The last rotating shaft of a small clockwork motor takes drive from a gear and turns the star wheel that limits the speed. Levels are measured along the shaft from midway between the motor plates, positive to the left.

- Plates: inner faces at ±4.6 mm, 0.5 mm thick, with 1.28 mm holes.
- Driving wheel: 40 teeth, module 0.3, 20°, profile shift −0.35, from −3.8 to −3.3, at 7.17 mm centres. The shaft must turn five times as fast.
- Star wheel: 0.6 mm thick, bore 1.75 mm, right face at −2.4. It must not slip.
- Speed up to 425 rpm; torque up to 0.73 N mm, with constant small shocks.
- Light oil, indoors, no maintenance.
- 30,000 a year.

A ratio of five from 40 teeth needs an 8-tooth pinion. At that size a separate pinion would leave little wall round its bore, so I cut it on the shaft.

The shaft is cold headed from C10C wire of the star wheel's seat size, 1.8 mm. The ends are reduced to 1.2 mm pivots, and a collar is upset and hobbed to the pinion. Case-hardening then protects teeth and pivots.

The pinion runs from −4.5 to −2.4, well past both faces of the driving wheel. A profile shift of +0.35 thickens its roots and matches the wheel. Its root diameter is 1.86 mm, just above the seat, so the hob runs out without touching it.

The star wheel presses on the knurled seat with 0.05 mm of grip and stops against the pinion's end face, which sets its level.

The shoulders stand at ±4.5, which leaves 0.1 mm of end float at each plate. The pivots run 0.3 mm past the plates' outer faces.

The model, in build123d:

```python
"""Escape shaft. Its pinion is cut on it; it is knurled under the star wheel."""

import math
from build123d import *

STEEL = 0.5
MODULE, SHIFT, BACKLASH = 0.3, 0.35, 0.03
ESCAPE_PINION_Z = 8
FRAME_IN = 4.6
FRAME_OUT = FRAME_IN + STEEL
FLOAT = 0.1
SHAFT_END = FRAME_OUT + 0.3
ESCAPE_PINION_LEVELS = (-4.5, -2.4)
PIVOT_D, STAFF_D, ESCAPE_SEAT_D, SEAT_LEAD = 1.2, 1.6, 1.8, 0.3  # diameters of the pivots, the plain length and the seat; the seat stands this far out of the star wheel
STAR_T = 0.6


def polar(radius, angle, centre=(0, 0)):
    return (centre[0] + radius * math.cos(math.radians(angle)), centre[1] + radius * math.sin(math.radians(angle)))


def shape(*corners):
    """A closed sketch through corners (x, y) or (x, y, blend radius)."""
    with BuildSketch() as sketch:
        Polygon(*[c[:2] for c in corners], align=None)
        for x, y, *blend in corners:
            if blend:
                fillet(sketch.vertices().sort_by_distance((x, y, 0))[0], blend[0])
    return sketch.sketch


def turned(*corners):
    """A solid of revolution about z through (radius, z) corners."""
    return revolve(Plane.XZ * shape(*corners), Axis.Z, mode=Mode.PRIVATE)


def gear(teeth, shift):
    """Involute teeth of 20 degrees, the first on +x."""
    pitch = MODULE * teeth / 2
    base, tip, root = pitch * math.cos(math.radians(20)), pitch + MODULE * (1 + shift), pitch - MODULE * (1.25 - shift)
    involute = lambda r: math.tan(a := math.acos(min(base / r, 1))) - a
    thick = MODULE * (math.pi / 2 + 2 * shift * math.tan(math.radians(20))) - BACKLASH
    half = lambda r: math.degrees(thick / 2 / pitch + involute(pitch) - involute(r))
    start, step = max(base, root), 360 / teeth
    with BuildLine() as tooth:
        for hand in (-1, 1):
            ThreePointArc(*[polar(r, hand * half(r)) for r in (start, (start + tip) / 2, tip)])
            if start > root:
                Line(polar(root, hand * half(start)), polar(start, hand * half(start)))
        Line(polar(tip, -half(tip)), polar(tip, half(tip)))
        Line(polar(root, half(start)), polar(root, step - half(start)))
    with BuildSketch() as sketch:
        make_face([part.rotate(Axis.Z, k * step) for k in range(teeth) for part in tooth.edges()])
    return sketch.sketch


def spindle(*steps):
    """Corners of a stepped shaft from (diameter, from, to), with a lead-in at each end."""
    line = [(d / 2, z) for d, low, high in steps for z in (low, high)]
    (r0, z0), *middle, (r1, z1) = line
    return [(0, z0), (r0 - 0.2, z0), (r0, z0 + 0.3), *middle, (r1, z1 - 0.3), (r1 - 0.2, z1), (0, z1)]


SHOULDER = FRAME_IN - FLOAT


def escape_shaft_line(collar):
    low, high = ESCAPE_PINION_LEVELS
    seat = high + STAR_T + SEAT_LEAD
    return spindle((PIVOT_D, -SHAFT_END, low), (collar, low, high), (ESCAPE_SEAT_D, high, seat), (STAFF_D, seat, SHOULDER), (PIVOT_D, SHOULDER, SHAFT_END))


low, high = ESCAPE_PINION_LEVELS
with BuildPart() as part:
    add(turned(*escape_shaft_line(ESCAPE_SEAT_D + 0.03)))
    extrude(Plane.XY.offset(low) * gear(ESCAPE_PINION_Z, SHIFT), high - low)

result = part.part
```
